A robot's pedestal is moved by fork truck, and this part is the channel that a fork slides into. There are two per pedestal, 800 a year, with their centre lines 400 mm either side of the pedestal's middle.

Forks are 120 mm wide and 50 mm thick and may come in from either end. The channel lies on a steel foot plate, top face z = 0, that is 930 mm long in the fork's direction and ends 485 mm from the middle. A 10 mm steel deck rests on the channel at z = 100 mm. Corner posts, 100 mm square, stand on the deck above it, centred 420 mm from the middle, and press down with up to 20 kN each. Lifting puts 11 kN on each fork. Expect knocks from fork tips and damp floors.

The channel has to guide a fork and also carry the posts, so a closed section suits it better than two loose walls. I choose S235 rectangular tube, 150 x 100 x 5 mm. Inside it measures 140 x 90 mm, which leaves a fork 20 mm of play in width and 40 mm in height.

A post stands 20 mm off the channel's centre line, so the outer wall takes about 64% of its 20 kN. Over the post's 100 mm that is 12,800 / (5 × 100) = 26 MPa. When lifted, the fork bears on the top wall, which is backed by the deck.

The length is 920 mm, 5 mm short of the foot plate at each end, so the weld to the plate has a land. Both ends are sawn square and stay open, so a fork can enter from either side and no vent hole is needed. The tube is welded in and painted with the pedestal.

The model, in CadQuery:

```python
"""Fork pocket, drawn about its own middle: length along z, width along x, height along y. The foot plate's top face is at y = -50."""

import cadquery as cq

FORK_W = 150
FORK_H = 100
FORK_WALL = 5
FORK_L = 920


def tube_piece(w, h, wall, length):
    outer = cq.Workplane("XY").box(w, h, length).edges("|Z").fillet(2 * wall)
    inner = cq.Workplane("XY").box(w - 2 * wall, h - 2 * wall, length).edges("|Z").fillet(wall)
    return outer.cut(inner)


result = tube_piece(FORK_W, FORK_H, FORK_WALL, FORK_L)
```
